Front body shell of a toy robot; 200,000 a year. Datum: centre line x = 0, floor z = 0, joint with the rear shell y = 0, front is −y.
- The rear shell's pivot tubes, 7.2 mm outside with 4.8 mm mouths, stand at x ±33, z 107.5 and x ±25.5, z 54.5. They end at y −4.3 and −7.8. Screws 2.3 x 6 (upper) and 2.3 x 8 come through, heads seated at y −2.2 and −5.7.
- Arms and legs turn on these tubes, with front faces at y −4.2 and −7.7. More than 13.5 mm from its pivot the thigh reaches y −11. They swing 40 degrees outward and must stop about 3 degrees later.
- An oval neck, 41 x 32 mm, is held by lugs 2.2 mm apart around z 115.5.
- A six-sided lens fills corners (±12.3, 70.7), (±25.8, 88.6), (±18.8, 100.6). Its 2.25 mm eyes are at (±21.5, 78) and (0, 103.6), rear faces at y −21.
- A turning 5.4 mm neck leaves below, on the centre line.
- The mechanism reaches y −24.4 at x 13, z 70 to 78.

At this volume the shell is moulded in ABS, 1.7 mm thick, with everything drawn along y so that the tool needs no slide.

Four bosses, 4.6 mm at their ends, enter the rear tubes' mouths by 0.8 mm. They centre the two shells before a screw is driven. The screws bite 4.7 mm at the shoulders and 6.7 mm at the hips.

The limbs' flat faces run against ribs 1.2 mm wide, with 0.2 mm of play. The slots through which the limbs leave are shaped as their stops, so no separate stop is needed.

Three 2 mm pegs pass through the lens's eyes and are headed over to 3.4 mm, which saves screws behind a clear part. The neck opening leaves 0.15 mm all round, and the top wall lies between the neck's lugs.

Collar and belly lines are sunk 0.35 mm. Throat, waist bands and four dots are sunk 0.45 mm.

The part in build123d (millimetres):

```python
"""Torso front."""

import math
from functools import cache
from build123d import *

FRONT, REAR = -1, 1  # the way along y in which a half shell bulges
SHELL = 1.7
DRAFT, PIN_DRAFT = 0.7, 0.55  # degrees: on bosses and ribs; on core pins
PLAY = 0.2  # a side, between mouldings that move on each other
LINE_W, LINE_DEEP = 0.7, 0.35  # panel lines
PILOT_D = 1.9
BOSS_D = 4.6
NECK_A, NECK_B, NECK_Z = 20.5, 16, 112.4
STAKE_D = 2
STAKE_HEAD_D = 3.4
STAKE_HEAD_H = 0.8
TORSO_RIM = [(17, 39.5, 25), (41.5, 57.5, 5), (37.5, 116.5, 10)]
CHEST_CROWN, CHEST_Y = [(2.5, 63, 6), (6, 68, 6), (5.5, 90, 5)], 31
BACK_CROWN, BACK_Y = [(19, 56, 8), (31.2, 58, 2.5), (30.8, 109.8, 2.5)], 30
CROTCH, CROTCH_Y = [(11, 37, 2.5), (14, 60, 3)], 18
SHOULDER_X, SHOULDER_Z, SHOULDER_COWL_R = 33, 107.5, 10.6
HIP_X, HIP_Z, HIP_COWL_R, HIP_COWL_Y = 25.5, 54.5, 12.8, 14
LENS = [(12.3, 70.7, 3), (25.8, 88.6, 3), (18.8, 100.6, 3)]
LENS_PEGS, LENS_PAD_Y = [(21.5, 78), (-21.5, 78), (0, 103.6)], -21
SHOULDER_MEET, HIP_MEET = -3.5, -7  # where the screw bosses meet the pivot tubes
DOT_D, DOT_Z, DOT_PITCH = 6.2, 65.7, 11.6
WAIST_Z, WAIST_W, COLLAR_X, COLLAR_Z, THROAT_X, THROAT_Z = 85, 4.2, 19, 108.5, 14.5, 110.8
ARM_SWING = 40
ARM_ROOT_Y = 4.2
ARM_NECK = [(1, -6, 1), (14, -11, 1), (17, -3, 1), (4.5, 3, 1)]
HUB_Y = 7.7
HIP_SLOT = [(-8.6, -19.7, 0), (22, -19.7, 0), (22, 6, 0), (-8.6, 6, 0)]  # in the torso; its inner and upper edges are the leg's stops
THIGH_Y = 11
CONE_NECK_D = 5.6
OVERRUN = 3  # degrees, about, that a hand can push a limb past either end of its swing before the torso stops it


def both(half):
    """A symmetric outline from its right half, given from bottom to top."""
    return half + [(-x, z, r) for x, z, r in half[::-1] if x]


def oblong(x, z, w, h, r=0):
    return [(x - w / 2, z - h / 2, r), (x + w / 2, z - h / 2, r), (x + w / 2, z + h / 2, r), (x - w / 2, z + h / 2, r)]


def polar(r, degrees, about=(0, 0)):
    return about[0] + r * math.cos(math.radians(degrees)), about[1] + r * math.sin(math.radians(degrees))


def bends(outline, soften=0):
    """Each corner with the ways into it and out of it, and the length that its radius takes from each side; soften lengthens that toward the most."""
    for a, b, c in zip(outline[-1:] + outline[:-1], outline, outline[1:] + outline[:1]):
        into, out = Vector(b[:2]) - Vector(a[:2]), Vector(c[:2]) - Vector(b[:2])
        most = 0.49 * min(into.length, out.length)
        taken = min(b[2] * math.tan(math.radians(into.get_angle(out)) / 2), most)
        yield Vector(b[:2]), into.normalized(), out.normalized(), most - (most - taken) * math.exp(-soften)


def inset(outline, by):
    """The outline moved inward."""
    moved = []
    for (corner, u, v, _), (_, _, r) in zip(bends(outline), outline):
        p = corner + Vector(-u.Y - v.Y, u.X + v.X) * (by / (1 + u.dot(v)))
        moved.append((p.X, p.Y, r and max(r - by * math.copysign(1, u.cross(v).Z), 0.3)))
    return moved


def spot(p, level, along):
    return Vector(p.X, level, p.Y) if along == "y" else Vector(p.X, p.Y, level)


def rim_wire(outline, level, along):
    """The outline in lines and arcs."""
    corners, edges = list(bends(outline)), []
    for (c, u, v, t), (c2, _, _, t2) in zip(corners, corners[1:] + corners[:1]):
        if t:
            edges.append(Edge.make_tangent_arc(spot(c - u * t, level, along), spot(u, 0, along), spot(c + v * t, level, along)))
        edges.append(Edge.make_line(spot(c + v * t, level, along), spot(c2 - v * t2, level, along)))
    return Wire(edges)


def block(outline, start, end, draft=DRAFT, along="y"):
    """A prism that has the outline at start and narrows toward end by the draft (widens, if that is negative)."""
    far = inset(outline, abs(end - start) * math.tan(math.radians(draft)))
    if not draft:
        return Solid.extrude(Face(rim_wire(outline, start, along)), spot(Vector(), end - start, along))
    return Solid.make_loft([rim_wire(outline, start, along), rim_wire(far, end, along)], ruled=True)


def peg(at, d, start, end, draft=-DRAFT, along="y"):
    """A round pin, d across at start, that widens toward end."""
    base = Plane(spot(Vector(at), start, along), z_dir=spot(Vector(), end - start, along))
    r = d / 2 - abs(end - start) * math.tan(math.radians(draft))
    return Solid.make_cone(d / 2, r, abs(end - start), base) if draft else Solid.make_cylinder(d / 2, abs(end - start), base)


def cushion(rim, crown, high, side, by=0, full=1.0, knee=0.99, soft=0, base=0, along="y", steps=6):
    """A sculpted half body, lofted from its rim in the parting face to a flat crown, with draft all the way up.
    crown: an outline, or the share of the rim that it keeps. full: 0.7 is an ellipse, 2 nearly square. knee under 1 leaves a crease round the crown.
    soft: how fast the corners round off on the way up. by: so far under the skin; such a body starts a little behind the parting face."""
    def shrunk(outline):
        mid_x, mid_z = (sum(c[k] for c in rim) / len(rim) for k in (0, 1))
        return [(mid_x + (x - mid_x) * crown, mid_z + (z - mid_z) * crown, r * crown) for x, z, r in outline]

    low, drawn = inset(rim, by), isinstance(crown, list)
    top = inset(crown, by / 2) if drawn else shrunk(low)
    lean = 0.035 * high / min(math.dist(p[:2], q[:2]) for p, q in zip(rim, crown if drawn else shrunk(rim)))
    behind, wires = 0.6 * max(by, 0), []
    for t in (k / steps for k in range(steps + 1)):
        a, b, c = (1 - t) ** 2, 2 * full * t * (1 - t), t * t
        share, rise = (b * lean + c) / (a + b + c), (b * knee + c) / (a + b + c)
        poles = [[], []]
        for outline, points in zip((low, top), poles):
            for corner, u, v, taken in bends(outline, soft * share):
                points += [corner - u * taken, corner - u * 0.57 * taken, corner + v * 0.57 * taken, corner + v * taken]
        points = [spot(p + (q - p) * share, base + side * (rise * (high - by + behind) - behind), along) for p, q in zip(*poles)]
        wires.append(Wire([Edge.make_bspline(points, range(len(points) + 1), 3, periodic=True)]))
    return Solid.make_loft(wires)


def button(at, r, high, side, edge, by=0):
    """A round cowl about y with a rounded edge."""
    lean = math.tan(math.radians(2))
    with BuildPart() as cowl:
        with BuildSketch(Plane.XY.shift_origin((at[0], 0, 0)).offset(at[1])) as half:
            top, behind = high - by, 0.6 * by
            Polygon((0, -side * behind), (r - by + behind * lean, -side * behind), (r - by - top * lean, side * top), (0, side * top), align=None)
            fillet(half.vertices().group_by(Axis.Y)[-1 if side > 0 else 0].sort_by(Axis.X)[-1], edge - by)
        revolve(axis=Axis((at[0], 0, at[1]), (0, 1, 0)))
    return cowl.part


def joined(*solids):
    return solids[0].fuse(*solids[1:])


def flipped(shapes):
    """The shapes and their mirror images across the centre line."""
    return [*shapes, *(s.mirror(Plane.YZ) for s in shapes)]


def panel_lines(paths, floor, side):
    """What panel lines take from a skin. A path of two points is straight, one of three an arc."""
    with BuildPart() as lines:
        with BuildSketch(Plane.XZ.offset(side)):
            for path in paths:
                if len(path) == 3:
                    SlotArc(Edge.make_three_point_arc(*path), LINE_W)
                else:
                    SlotCenterPoint((Vector(path[0]) + Vector(path[1])) / 2, path[1], LINE_W)
        extrude(amount=-side * 45)
        add(floor, mode=Mode.SUBTRACT)
    return lines.part


def neck(by, bottom, top):
    with BuildPart() as tube:
        with BuildSketch(Plane.XY.offset(bottom)):
            Ellipse(NECK_A - by, NECK_B - by)
        extrude(amount=top - bottom)
    return tube.part


def half_space(side, start=0):
    return block(oblong(0, 0, 600, 600), start, side * 100, 0)


@cache
def chest(by=0):
    return cushion(both(TORSO_RIM), both(CHEST_CROWN), CHEST_Y, FRONT, by, full=0.85, soft=4)


@cache
def back(by=0):
    return cushion(both(TORSO_RIM), both(BACK_CROWN), BACK_Y, REAR, by, full=0.9, knee=0.8, steps=10)


@cache
def torso_skin(side, by=0):
    ball = Solid.make_sphere(SHOULDER_COWL_R - by, Plane((SHOULDER_X, 0, SHOULDER_Z), z_dir=(0, side, 0), x_dir=(-1, 0, 0))) & half_space(side, -0.6 * side * by)
    cowls = flipped([ball, button((HIP_X, HIP_Z), HIP_COWL_R, HIP_COWL_Y, side, 4, by)])
    return joined(chest(by) if side == FRONT else back(by), cushion(both(CROTCH), 0.55, CROTCH_Y, side, by, steps=10), *cowls)


def bosses(spots, meet):
    return [peg(at, BOSS_D, meet, -45) for at in spots]


def pilots(spots, meet, floor):
    way = math.copysign(1, floor - meet)
    return [hole for at in spots for hole in (peg(at, PILOT_D, meet - way, floor, PIN_DRAFT), peg(at, PILOT_D - 0.3, meet + 0.45 * way, meet - 0.1 * way, -40))]


def stakes(spots, pad, staked):
    """The free ends of the pegs that hold a lens: headed over, or straight as moulded."""
    if staked:
        return [peg(at, STAKE_HEAD_D, pad, pad + STAKE_HEAD_H, 0) for at in spots]
    return [peg(at, STAKE_D, pad, pad + STAKE_HEAD_H * (STAKE_HEAD_D / STAKE_D) ** 2, 0) for at in spots]


SHOULDERS, HIPS = [(SHOULDER_X, SHOULDER_Z), (-SHOULDER_X, SHOULDER_Z)], [(HIP_X, HIP_Z), (-HIP_X, HIP_Z)]


@cache
def torso_openings(side):
    """For the oval neck, the turning neck below and the swing of each limb. The upper edge of a shoulder's slot stops the arm's neck."""
    stop = [polar(math.hypot(x, z), math.degrees(math.atan2(z, x)) + ARM_SWING + OVERRUN) for x, z, _ in ARM_NECK[2:]]
    shoulder = block([(SHOULDER_X + x, SHOULDER_Z + z, 0) for x, z in ((-1, -5), (4, -13), (14, -13), *stop)], -side, side * (ARM_ROOT_Y + PLAY))
    swing = [(HIP_X + x, HIP_Z + z, r) for x, z, r in HIP_SLOT]
    hub = block(swing, -side, side * (HUB_Y + PLAY), 2)
    thigh = block(swing, -side, side * (THIGH_Y + 2 * PLAY), 2) - peg(HIPS[0], 2 * HIP_COWL_R + 0.5, -2 * side, 14 * side, 0)
    return [neck(-0.15, NECK_Z - 2.5, NECK_Z + 10), peg((0, 0), CONE_NECK_D + 0.4, 34, 41, 0, "z"), *flipped([shoulder, hub.fuse(thigh)])]


def thrust_ribs(side):
    """The limbs' flat faces bear on them."""
    return [block(oblong(*at, 1.2, long, 0.5), side * (face + PLAY), side * 40, -DRAFT) for spots, face, long in ((SHOULDERS, ARM_ROOT_Y, 10), (HIPS, HUB_Y, 11)) for at in spots]


staked = True

collar = [[(-COLLAR_X, COLLAR_Z), (COLLAR_X, COLLAR_Z)], *([(s * COLLAR_X, COLLAR_Z), (s * COLLAR_X, COLLAR_Z + 5.5)] for s in (1, -1))]
belly = [(-16, 50), (0, 46.5), (16, 50)]
marks = flipped([block(oblong(33, WAIST_Z, 19, WAIST_W, 0.5), -2.5, -40, -DRAFT), *(peg((DOT_PITCH * k, DOT_Z), DOT_D, -10, -40, 0) for k in (0.5, 1.5))])
marks.append(block(oblong(0, THROAT_Z + 4, 2 * THROAT_X, 8, 1), -10, -40, 0))
with BuildPart() as torso:
    add(torso_skin(FRONT))
    add(panel_lines([*collar, belly], chest(LINE_DEEP), FRONT), mode=Mode.SUBTRACT)
    add([m - chest(LINE_DEEP + 0.1) for m in marks], mode=Mode.SUBTRACT)
    inside = [*bosses(SHOULDERS, SHOULDER_MEET), *bosses(HIPS, HIP_MEET), *thrust_ribs(FRONT), *(peg(at, STAKE_D, LENS_PAD_Y, -40, -PIN_DRAFT) for at in LENS_PEGS)]
    add(torso_skin(FRONT, SHELL).fuse(*torso_openings(FRONT)).cut(*inside), mode=Mode.SUBTRACT)
    add(stakes(LENS_PEGS, LENS_PAD_Y, staked))
    add(block(both(LENS), -18, -40, 0), mode=Mode.SUBTRACT)
    add(pilots(SHOULDERS, SHOULDER_MEET, -9.1) + pilots(HIPS, HIP_MEET, -17), mode=Mode.SUBTRACT)

result = torso.part
```
